A toy robot spins on an upright 3 mm steel post, knurled at its top. Please design the gear that turns the post. Datum: the post's axis and its top end.

A crown wheel with 22 teeth, module 0.5, drives it; the post must turn 1.375 times as fast. The crown's shaft lies 4.5 mm above the post's end. Its teeth cover 0.7 to 2.0 mm below that end, with tips 3.73 mm from the post's axis and roots 4.83.

On the opposite side another crown wheel turns about the same shaft. Its teeth begin 8.7 mm from the shaft and reach to 2.23 mm from the post's axis. Its web is 5 mm from the post's axis. Touch neither.

Speed is 69 rpm, torque up to 50 mN m. Greased, indoors. One a toy, so 200,000 a year.

The speed asks for 16 teeth. Length is what has to be watched, because the gear turns inside the second crown.

I make it 2.5 mm long, flush with the post's end. It covers the driving teeth with 0.5 mm to spare below. Its lower edge then comes within about 0.6 mm of the other crown's teeth. At 3.5 mm long it would hit them.

The teeth are shifted outward by 0.35 of the module. The tips reach 4.68 mm radius, which leaves 0.15 to the driving crown's roots and 0.3 to the other wheel's web. At 50 mN m they carry 50 / 4 = 12.5 N.

Acetal is moulded to shape and runs well against a plastic crown. The 2.98 mm bore is a light press on the knurl, with 2 mm of wall up to the tooth roots.

The model, in build123d:

```python
"""Post pinion. z = 0 is its lower face; the post's top end is at z = 2.5."""

import math
from build123d import *

def polar(r, angle):
    return r * math.cos(math.radians(angle)), r * math.sin(math.radians(angle))


MODULE, PRESSURE_ANGLE, SHIFT = 0.5, 20, 0.35
PINION_BACKLASH, WHEEL_BACKLASH = 0.03, 0.11
POST_PINION = 16
PRESS = 0.02  # light, so that no hub splits: the shaft's knurl carries the torque
POST_D = 3
POST_PINION_H = 2.5


def turned(points):
    """A body of revolution about z through (radius, z) corners."""
    with BuildPart() as part:
        with BuildSketch(Plane.XZ):
            Polygon(*points, align=None)
        revolve(axis=Axis.Z)
    return part.part


def bore(d, z0, z1, chamfer_by=0.25):
    """A hole along z with a lead-in at both mouths."""
    r, c = d / 2, chamfer_by
    return turned([(0, z0), (r + c, z0), (r, z0 + c), (r, z1 - c), (r + c, z1), (0, z1)])


def spur(teeth, z0, z1):
    """Involute teeth. A pinion is shifted out and has a tooth on +x; a wheel is shifted in and has a gap there."""
    shift, phase, backlash = (SHIFT, 0, PINION_BACKLASH) if teeth < 17 else (-SHIFT, 180 / teeth, WHEEL_BACKLASH)
    angle, r = math.radians(PRESSURE_ANGLE), MODULE * teeth / 2
    base, tip, root = r * math.cos(angle), r + MODULE * (1 + shift), r - MODULE * (1.25 - shift)
    involute = lambda a: math.tan(a) - a
    half = lambda at: math.degrees((math.pi / 2 + 2 * shift * math.tan(angle) - backlash / MODULE) / teeth + involute(angle) - involute(math.acos(min(base / at, 1))))
    start, edges = max(base, root), []
    for k in range(teeth):
        middle = phase + 360 * k / teeth
        up, down = ([(*polar(at, middle + way * half(at)), z0) for at in (root, start, (start + tip) / 2, tip)] for way in (-1, 1))
        following = (*polar(root, middle + 360 / teeth - half(root)), z0)
        edges += [Edge.make_three_point_arc(*up[1:]), Edge.make_line(up[3], down[3]), Edge.make_three_point_arc(*down[:0:-1]), Edge.make_line(down[0], following)]
        if start > root:
            edges += [Edge.make_line(*up[:2]), Edge.make_line(down[1], down[0])]
    return Solid.extrude(Face(Wire(edges)), (0, 0, z1 - z0))


with BuildPart() as pinion:
    add(spur(POST_PINION, 0, POST_PINION_H))
    add(bore(POST_D - PRESS, 0, POST_PINION_H), mode=Mode.SUBTRACT)

result = pinion.part
```
